This plate carries a 1200 A power module's circuits and passes their heat to a heat sink. Positions are across / along from its middle, in mm.

- Sink: ten M5 screws, at ±36.5 across and 0, ±39 and ±78 along. The middle must press on the sink although the screws are at the sides.
- Heat: 2600 W, entering at up to 3 W/mm²; at most 30 K across the plate.
- On top: four ceramic circuits, 52 x 40, centred at ±20.25 and ±60.75 along, soldered on.
- A plastic frame above locates by two pegs, 2.85 diameter and 2 long, at -29.4 / -25.5 and 29.4 / 58.5.
- Four 3 mm countersunk screws, heads 5.5 across, enter from below at ±36.5 / -25.5 and ±36.5 / 58.5. Heads must stay below the face.
- A surrounding skirt leaves 169.5 x 86.5, corners of radius 6.
- 50,000 a year.

Heat decides the material. At 3 W/mm², 3 mm of copper drops about 23 K even with no sideways spreading; aluminium would drop about 45 K.

The plate is blanked and pierced from strip at 169 x 86 mm, which leaves 0.25 mm to the skirt on each side. The ten holes are 5.5 mm, the normal clearance for M5.

Screws at the sides alone would let a flat plate lift in the middle. So it is pressed to a bow, and its underside ends 0.1 mm convex between the screw rows.

The two peg holes are 3 mm and go right through. The case screws get 3.4 mm holes, drilled and countersunk to 6.5 mm at the face, so a 5.5 mm head sits 0.5 mm deep and cannot touch the sink. Nickel plating keeps the copper from tarnishing.

The part in FreeCAD (millimetres):

```python
"""Baseplate. Pressed to a bow before the substrates are soldered on; its top is drawn flat"""

import FreeCAD as App
import Part
from FreeCAD import Vector

BASE_W, BASE_L, BASE_T, BASE_R = 86, 169, 3, 6  # it lies within the cover's skirt
CROWN = 0.1  # the underside is convex between the screw rows: what soldering leaves of the pressed bow
HOLE_D, HOLE_X, HOLE_PITCH = 5.5, 36.5, 39
HOLE_YS = [HOLE_PITCH * n for n in range(-2, 3)]
CASE_SCREWS = [(side, y) for side in (-1, 1) for y in (-25.5, 58.5)]  # in line with the mounting holes
HEAD_D = 5.5
HEAD_Z = 0.5
CLEAR_D = 3.4
SINK_D = HEAD_D + 2 * HEAD_Z
PEGS = CASE_SCREWS[::3]
PEG_X = 29.4
PEG_HOLE = 3
OVER = 1  # the blank and the cutters run past the finished faces


def hole(x, y, diameter):
    return Part.makeCylinder(diameter / 2, BASE_T + 2 * OVER, Vector(x, y, -OVER))


# Blank with rounded corners, deep enough for the bow to shape the whole underside
base = Part.makeBox(BASE_W, BASE_L, BASE_T + OVER, Vector(-BASE_W / 2, -BASE_L / 2, -OVER))
corners = [e for e in base.Edges if abs(e.BoundBox.ZLength - (BASE_T + OVER)) < 0.01]
base = base.makeFillet(BASE_R, corners)

left = Vector(-2 * HOLE_X, -BASE_L, 3 * CROWN)
right = Vector(2 * HOLE_X, -BASE_L, 3 * CROWN)
bow = Part.Arc(left, Vector(0, -BASE_L, -CROWN), right).toShape()
sides = Part.makePolygon([right, Vector(0, -BASE_L, BASE_W), left])
profile = Part.Face(Part.Wire([bow] + sides.Edges))
base = base.common(profile.extrude(Vector(0, 2 * BASE_L, 0)))

cutters = [hole(side * HOLE_X, y, HOLE_D) for side in (-1, 1) for y in HOLE_YS]
cutters += [hole(side * PEG_X, y, PEG_HOLE) for side, y in PEGS]
sink_r = SINK_D / 2 + CROWN
for side, y in CASE_SCREWS:
    cutters.append(hole(side * HOLE_X, y, CLEAR_D))
    # 90 degree countersink, open to the underside
    cutters.append(Part.makeCone(sink_r, 0, sink_r, Vector(side * HOLE_X, y, -CROWN)))

result = base.cut(cutters)
Part.show(result)
```
